A petrol fire in the engine bay of an unmanned aircraft must not reach the cargo and fuel ahead of it; three of these barriers are needed a year. The barrier lies on the flat rear face of an aluminium spar, which reaches about 120 mm above the chord plane, and fills the section between two ribs whose inner faces are at x ±698, from the belly, about 128 mm below the chord plane in the middle, to the cowl, about 360 mm above it, but folded tabs of the spar lie along the belly. The ribs are of 4 mm plywood, and two plywood walls, 6 mm thick, stand on the belly against the barrier's rear at x ±340. The spar has open holes of 150 mm in the middle, 110 mm at x ±500 and, outboard of the ribs, 84 mm at x ±800. With x to the right and z up from the chord plane, it is passed by an M25 cable gland at (−220, 70), an M16 hose gland at (−150, 70), and M5 bolts at x ±361 (z 19, 45 and 71) and x ±627 (z −23, 3 and 29).

Aluminium would melt in a petrol fire, so the barrier is stainless steel 304. At 0.4 mm it is just over the 0.38 mm that light-aircraft rules have long accepted for stainless firewalls. The sheet is flat and simply laser-cut; four small covers are welded on along its foot. The spar supports only its lower half, less the three holes there; above that, up to 240 mm of thin sheet stand free, and whether they flutter is to be tested.

Its upper edge follows the cowl. It is 1,394 mm wide, which leaves 1 mm at each rib for fireproof sealant. But the ribs are thin plywood, which burns through in minutes, and beyond them the spar's open holes lead to the fuel: with bare ribs, a fire can pass the barrier at both ends. The ribs' designer is therefore asked to line the inner face of each over its whole height with the same 0.4 mm stainless sheet, which still leaves 0.6 mm for the sealant. Each rib ends about 130 mm short of the trailing edge, and the gap behind it, 40 mm high, would let a fire round it. So the lining must run on to where the skins meet: it is about 575 mm long, and 150 mm high at the front.

The foot follows the belly 1 mm above its skin, and fireproof sealant fills that gap too. Four of the spar's tabs are in its way: 130 mm wide, at x ±170 and ±520, they reach 24 mm aft, and their bends fill the corner up to about 7 mm above the belly. A foot that stopped 11 mm up, to clear them, would leave a strip closed only by sealant and the spar. Spilt petrol burns just there, and the spar would melt. So the sheet is notched round each tab, and a cover of the same 0.4 mm stainless goes over the tab and down to the belly behind it and at both ends. Each cover is folded, welded at its two rear corners, and spot-welded to the sheet's rear face by flanges 10 mm wide. Its foot is straight and the belly is curved, which leaves 1 to 2 mm for the sealant. Between the tabs the sheet itself passes between the spar and the plywood walls, so the foot stays closed if the walls burn.

Holes of 25.3 and 16.3 mm fit the glands closely, twelve of 5.5 mm pass the bolts, and four of 4.5 mm take screws that hold the sheet to the spar.

CAD program (build123d, mm):

```python
"""Firewall. It fills the section under the cowl, from one tail rib to the other; a bead of fireproof sealant round its edge is not drawn.
The sheet lies flat: x to the right, y up from the chord plane (the brief's z), z forward"""

import math
from bisect import bisect
from build123d import *

CHORD_Z = 735  # the body's chord plane above the floor
ROOT_X, TIP_X = 1480, 3360  # wing root seam, winglet seam
KINK_X = 1144  # 0.32 of the half span
BODY_FRONT = [(0, 0), (55, 19), (115, 78), (190, 190), (335, 450), (573, 900), (845, 1400), (KINK_X, 1795), (ROOT_X, 2100)]  # x, leading edge
BODY_BACK = [(0, 3260), (300, 3240), (560, 3130), (770, 2970), (900, 2885), (1030, 2850), (1200, 2885), (ROOT_X, 3030)]  # x, trailing edge
BODY_TOP = [(0, 288), (150, 272), (380, 218), (700, 135), (950, 92), (1200, 75), (ROOT_X, 68)]  # x, crown above the chord
BODY_BELLY = [(0, 225), (380, 190), (700, 118), (950, 74), (1200, 58), (ROOT_X, 52)]  # x, belly below the chord
WING_TIP = (3455, 4015, 39, 29)  # leading edge, trailing edge, crown, belly
ROOT_WASHOUT = 16
HUMP_FOOT = 620  # half width at which the hump has run out
HUMP = [(1620, 0, 300, 2.0), (2000, 58, 300, 2.3), (2410, 200, 335, 2.7), (2700, 370, 375, 3.3), (2950, 462, 378, 3.5), (3120, 455, 345, 3.5), (3290, 345, 270, 3.2)]  # y, height, half width, fullness
INLET_FROM, INLET_TO = (330, 2400), (205, 2660)  # the recess in each flank
INLET_HALF, INLET_DEPTH, INLET_LIP = 105, 75, 70
BODY_SKIN = 0.5
WING_SKIN = 0.4
RIM_SHEET = 1.0
BOND = 0.12  # epoxy line
BODY_EDGE, WING_EDGE = BODY_SKIN + BOND / 2, WING_SKIN + BOND / 2  # half a trailing edge: the skins meet there, behind a bead of thickened epoxy
RIM_DEPTH = BODY_SKIN + 0.07
THIN_PLY = 4
PLY = 6
THICK_PLY = 9
UNDER_BODY = BODY_SKIN + BOND
UNDER_RIM = RIM_DEPTH + RIM_SHEET + BOND
ON_SKIN = BODY_SKIN + 0.01  # square-cut edges meet the skin with one corner, in a fillet of epoxy
BODY_SPAR_T = 1.5
REAR_SPAR_Y = 2450
CLEAT_GAUGE, CLEAT_BOLTS = 18, (-26, 0, 26)  # three M5 in each leg: from the heel, along it
WALL_X = 340
GEAR_XS = (650, 980)
SHOULDER_X = 700
CLEATS = {  # x of the face that it lies on, its height, the way that face looks
    "Inner gear rib": (GEAR_XS[0] - THICK_PLY / 2, 3, -1), "Outer gear rib": (GEAR_XS[1] - THICK_PLY / 2, 3, -1), "wall": (WALL_X + PLY / 2, 45, 1),
}
FIREWALL_T, FIREWALL_FOOT, FIREWALL_SCREWS = 0.4, BODY_SKIN + 1, [(x, z) for x in (-280, 280) for z in (-60, 85)]  # its foot leaves 1 mm over the belly skin for sealant
TAB_XS = (170, 520)  # the spar's tabs on each side: 130 wide, folded 24 aft along the belly
COVER, COVER_FLANGE = (134, 25, 9.5), 10  # the room under a tab's cover: along the foot, aft, up; width of its flanges
GLANDS = {"Loom": (25, 8, 29, 27, 6.5, (10, 17)), "Hose": (16, 6, 18, 21, 5, (5, 9))}  # thread, its length, spanner, height, hexagon, cables
FIREWALL_HOLES = {"Loom": (-220, 70), "Hose": (-150, 70)}


def spline(rows, first=None, last=None, column=1):
    """A smooth function through (x, value) rows, with the given end slopes."""
    xs, ys = [r[0] for r in rows], [r[column] for r in rows]
    steps = [b - a for a, b in zip(xs, xs[1:])]
    rates = [(b - a) / h for a, b, h in zip(ys, ys[1:], steps)]
    slopes = [rates[0] if first is None else first, *rates[1:], rates[-1] if last is None else last]
    for _ in range(40):
        for k in range(1, len(xs) - 1):
            slopes[k] = (steps[k] * (3 * rates[k - 1] - slopes[k - 1]) + steps[k - 1] * (3 * rates[k] - slopes[k + 1])) / (2 * (steps[k - 1] + steps[k]))

    def value(x):
        k = min(max(bisect(xs, x) - 1, 0), len(steps) - 1)
        t = min(max((x - xs[k]) / steps[k], 0), 1)
        inside = (1 + 2 * t) * (1 - t) ** 2 * ys[k] + t * t * (3 - 2 * t) * ys[k + 1] + t * (1 - t) * steps[k] * ((1 - t) * slopes[k] - t * slopes[k + 1])
        return inside + min(x - xs[0], 0) * slopes[0] + max(x - xs[-1], 0) * slopes[-1]

    return value


def mix(a, b, t):
    return a + (b - a) * t


def ease(t):
    t = min(max(t, 0), 1)
    return t**3 * (10 - 15 * t + 6 * t * t)


def spaced(a, b, count):
    return [mix(a, b, k / (count - 1)) for k in range(count)]


def aerofoil(u, crown, belly, edge=WING_EDGE):
    """Height over the chord at u * u of it: NACA thickness on a reflexed camber line."""
    s = u * u
    thick = 2.969 * abs(u) - 1.26 * s - 3.516 * s**2 + 2.843 * s**3 - 1.036 * s**4
    camber = 7.8 * s * (1 - s) * (0.85 - s)
    return math.copysign(1, u) * (thick * (crown + belly) / 2 + edge * s * s) + camber * (crown - belly) / 2


WING_ROOT = (BODY_FRONT[-1][1], BODY_BACK[-1][1], BODY_TOP[-1][1], BODY_BELLY[-1][1])
WING_SPAN = TIP_X - ROOT_X
WING_RATES = [(b - a) / WING_SPAN for a, b in zip(WING_ROOT, WING_TIP)]
BODY_LINES = [spline(rows, 0, rate) for rows, rate in zip((BODY_FRONT, BODY_BACK, BODY_TOP, BODY_BELLY), WING_RATES)]
HUMP_LINES = [spline(HUMP, 0, column=k) for k in (1, 2, 3)]


def body(x, u):
    front, back, crown, belly = (line(abs(x)) for line in BODY_LINES)
    return x, mix(front, back, u * u), CHORD_Z + ROOT_WASHOUT * ease((abs(x) - 700) / 900) / ease((ROOT_X - 700) / 900) * u * u + aerofoil(u, crown, belly, BODY_EDGE)


def humped(x, u):
    """The body with the engine hump and its two inlet recesses."""
    x, y, z = body(x, u)
    if u <= 0 or y <= HUMP[0][0] or abs(x) >= HUMP_FOOT:
        return x, y, z
    height, half, fullness = (line(y) for line in HUMP_LINES)
    run = (y - INLET_FROM[1]) / (INLET_TO[1] - INLET_FROM[1])
    across = (abs(x) - mix(INLET_FROM[0], INLET_TO[0], min(run, 1.2))) / INLET_HALF
    recess = INLET_DEPTH * ease(run) * ease(1 - (y - INLET_TO[1]) / INLET_LIP) * max(1 - across**2, 0) ** 3
    return x, y, z + height * math.exp(-((abs(x) / half) ** fullness)) * (1 - (x / HUMP_FOOT) ** 8) ** 3 - recess


def outward(surface, at, u):
    span = Vector(surface(at + 0.01, u)) - Vector(surface(at - 0.01, u))
    return span.cross(Vector(surface(at, u + 1e-7)) - Vector(surface(at, u - 1e-7))).normalized()


def u_at(surface, at, y):
    front, back = surface(at, 0)[1], surface(at, 1)[1]
    return math.sqrt(max(y - front, 0) / (back - front))


def skin_z(x, y, side, depth=0.0, surface=humped):
    """Height of the upper (1) or lower (-1) surface of body or wing, so deep inside."""
    u = side * u_at(surface, x, y)
    return surface(x, u)[2] - depth / outward(surface, x, u).Z


Y = Vector(0, 1, 0)
Z = Vector(0, 0, 1)
SIDES = {1: "Right", -1: "Left"}


def upright(origin, normal):
    """A plane that stands upright: y up, z along the normal."""
    return Plane(origin, Z.cross(normal), normal)


def athwart(y):
    """A frame's plane: x to the right, y up from the chord plane."""
    return upright((0, y, CHORD_Z), -Y)


def cleat_holes(name):
    """Where a cleat's bolts pass the rear spar: x, z and diameter."""
    x, z, out = CLEATS[name]
    return [(x + out * (BOND + CLEAT_GAUGE), z + up, 5.5) for up in CLEAT_BOLTS]


FIREWALL_BORES = [(*FIREWALL_HOLES[name], GLANDS[name][0] + 0.3) for name in FIREWALL_HOLES]
FIREWALL = athwart(REAR_SPAR_Y + BODY_SPAR_T + FIREWALL_T / 2)


def plate(outline, thick, holes=(), windows=()):
    """A flat piece about its middle plane. holes: x, y, diameter."""
    with BuildPart() as part:
        with BuildSketch(Plane.XY.offset(-thick / 2)):
            add(outline)
            for x, y, d in holes:
                with Locations((x, y)):
                    Circle(d / 2, mode=Mode.SUBTRACT)
            for opening in windows:
                add(opening, mode=Mode.SUBTRACT)
        extrude(amount=thick)
    return part.part


def sized(spots, d, x0=0, y0=0):
    return [(x0 + x, y0 + y, d) for x, y in spots]


def flat_in(plane, point):
    local = plane.to_local_coords(point)
    return Vector(local.X, local.Y)


def bounded(*curves):
    """The face inside runs of points: a spline through each, and a line from each to the next."""
    edges = [Edge.make_spline(run) for run in curves if len(run) > 1]
    edges += [Edge.make_line(a[-1], b[0]) for a, b in zip(curves, curves[1:] + curves[:1])]
    face = Face(Wire(edges))
    return face if face.normal_at().Z > 0 else -face


def skin_line(plane, x0, x1, zs, face, depth, surface=body):
    """Points along an upright plate's edge, clear of the skin at both of its faces zs."""
    points = []
    for x in spaced(x0, x1, int(abs(x1 - x0) / 25) + 4):
        spots = [plane.from_local_coords((x, 0, z)) for z in zs]
        height = face * min(face * skin_z(abs(p.X), p.Y, face, depth, surface) for p in spots)
        points.append(plane.from_local_coords((x, height - plane.origin.Z)))
    return points


def profile(plane, x0, x1, thick, top=UNDER_BODY, surface=body, foot=ON_SKIN):
    """An upright plate across the body, from skin to skin."""
    zs = (-thick / 2, thick / 2)
    return bounded(*([flat_in(plane, p) for p in run] for run in (skin_line(plane, x0, x1, zs, -1, foot), skin_line(plane, x1, x0, zs, 1, top, surface))))


def firewall_holes(*cleats):
    return sized(FIREWALL_SCREWS, 4.5) + FIREWALL_BORES + [(side * x, z, d) for name in cleats for x, z, d in cleat_holes(name) for side in SIDES]


def tab_cover(side, x):
    """A cover over one of the spar's tabs, with flanges on the sheet's rear face, and the room under it, which notches the sheet. Its bends are drawn sharp."""
    (long, deep, high), t = COVER, FIREWALL_T
    outside = long / 2 + t
    reach = outside + COVER_FLANGE

    def foot(along, aft=0):
        return skin_z(x + along, REAR_SPAR_Y + BODY_SPAR_T + t + aft, -1, FIREWALL_FOOT, body) - CHORD_Z

    rise, lean = (foot(reach) - foot(-reach)) / (2 * reach), (foot(-reach, deep) - foot(-reach)) / deep

    def block(wide, near, far, low, top):
        """So far each way from the tab's middle, aft from the sheet's rear face, and up from the foot."""
        level = foot(-reach) + rise * (reach - wide)
        corners = [(side * (x - wide), level + lean * aft + up, -t / 2 - aft) for aft, up in ((near, low), (far, low), (far, top), (near, top))]
        return Solid.extrude(Face(Wire.make_polygon(corners)), Vector(side * 2 * wide, 2 * wide * rise, 0))

    cover = [block(outside, 0, deep + t, 0, high + t), block(reach, 0, t, 1, high + t), block(outside, 0, t, 0, high + t + COVER_FLANGE)]
    return cover, block(long / 2, -t - 1, deep, -20, high)


half = SHOULDER_X - THIN_PLY / 2 - 1

with BuildPart() as firewall:
    add(plate(profile(FIREWALL, -half, half, FIREWALL_T, UNDER_RIM, humped, FIREWALL_FOOT), FIREWALL_T, firewall_holes("wall", "Inner gear rib")))
    for side in SIDES:
        for x in TAB_XS:
            cover, room = tab_cover(side, x)
            add(cover)
            add(room, mode=Mode.SUBTRACT)

result = firewall.part
```
